- The springy side arm that runs from the hinge of a pair of eyeglasses over the left ear.
- Datum: the vertical hinge axis, 64 mm from the middle of the face.
- Front end: a socket 5.5 mm deep, pointing straight back and level. Its mouth is 16 mm behind the axis and 0.55 mm outboard, with a window 4.8 mm in. It will be bored to suit.
- Rear end: a tip piece with an equal socket and window, which adds 8 mm of length.
- The top of the ear lies 100 mm behind the axis and 8.5 mm below the socket. Heads are 140 to 155 mm wide.
- Load: 1.5 N sideways at the ear, without a lasting bend. Grip in wear stays under 1 N. The front of the glasses gives too: with it, 1.5 N spreads the arm 30 to 40 mm at the ear.
- Folded, it may reach 130 mm from the axis, without the tip piece.
- An optician must be able to adjust it.
- 20,000 a year.

The arm is a spring, so its stress sets its size. At the socket's mouth 1.5 N acts on 84 mm: 126 N·mm. In 1.2 mm wire that is 740 MPa; in 1.0 mm wire it would be 1,280. I allow 1,000 MPa for cold-worked 301 stainless, and choose 1.2 mm.

At rest the two arms stand 127 mm apart at the ears, so a 155 mm head spreads each by 14 mm. On a rigid hinge this wire would then grip with 1.4 N. Because the front gives too, the grip is 0.5 to 0.7 N, under the 1 N allowed.

Heat would soften that wire. Both ends are therefore straight, so they can sit deep in their sockets and be welded only through the windows, away from the bending.

One pass through a wire bender makes the shape. After the straight start the wire runs 5.5 degrees outward, then 7 degrees inward, so it bows round the head and comes back in at the ear. Both stretches slope down 6 degrees. At 100 mm it turns down and inward behind the ear, on a 20 mm radius. The bow has a 200 mm radius. Folded, the wire reaches 124 mm.

CAD program (OpenSCAD, mm):

```openscad
// Left temple.

$fn = 96;

TILT = 6;
SHOULDER = 2;
SHANK_L = 14;
SOCKET_X = 0.55;
SHANK_END = SHOULDER + SHANK_L;
TEMPLE_D = 1.2;
TEMPLE_LEGS = [[9.5, 0, 0], [45, 5.5, TILT], [36, -7, TILT], [31.6, -18.7, 36.5]]; // ear bend 100 behind the hinge axis
TEMPLE_RADII = [20, 200, 20];
SOCKET_L = 5.5;
PLAY = 0.1;
BEND_STEPS = 24;

function unit(v) = v / norm(v);

// length, splay, slope
function direction(leg) = [
    cos(leg[2]) * sin(leg[1]),
    cos(leg[2]) * cos(leg[1]),
    -sin(leg[2])
];

function corner(i) =
    i == 0
        ? [SOCKET_X, SHANK_END - SOCKET_L + PLAY, 0]
        : corner(i - 1) + direction(TEMPLE_LEGS[i - 1]) * TEMPLE_LEGS[i - 1][0];

// [point, tangent] pairs along the arc that rounds a corner
function bend(corner, before, after, radius) =
    let (
        angle = acos(before * after),
        setback = radius * tan(angle / 2),
        bend_start = corner - before * setback,
        inward = unit(after - before * cos(angle))
    )
    [for (i = [0 : BEND_STEPS])
        let (a = angle * i / BEND_STEPS)
        [
            bend_start + radius * (before * sin(a) + inward * (1 - cos(a))),
            before * cos(a) + inward * sin(a)
        ]
    ];

function temple_line() =
    let (
        directions = [for (leg = TEMPLE_LEGS) direction(leg)],
        last = len(TEMPLE_LEGS)
    )
    [
        [corner(0), directions[0]],
        for (i = [0 : len(TEMPLE_RADII) - 1])
            each bend(corner(i + 1), directions[i], directions[i + 1], TEMPLE_RADII[i]),
        [corner(last), directions[last - 1]]
    ];

// circle points square to the line
function ring(station, diameter) =
    let (
        u = unit(cross(station[1], [1, 0, 0])),
        v = cross(station[1], u)
    )
    [for (j = [0 : $fn - 1])
        let (a = 360 * j / $fn)
        station[0] + diameter / 2 * (u * cos(a) + v * sin(a))
    ];

module wire(line, diameter) {
    n = $fn;
    end = (len(line) - 1) * n;

    polyhedron(
        points = [for (station = line) each ring(station, diameter)],
        faces = [
            [for (j = [0 : n - 1]) j],
            for (k = [0 : len(line) - 2], j = [0 : n - 1])
                let (
                    a = k * n + j,
                    b = a + n,
                    d = k * n + (j + 1) % n,
                    c = d + n
                )
                each [[a, b, c], [a, c, d]],
            [for (j = [n - 1 : -1 : 0]) end + j]
        ],
        convexity = 4
    );
}

line = temple_line();
diameter = TEMPLE_D;

wire(line, diameter);
```
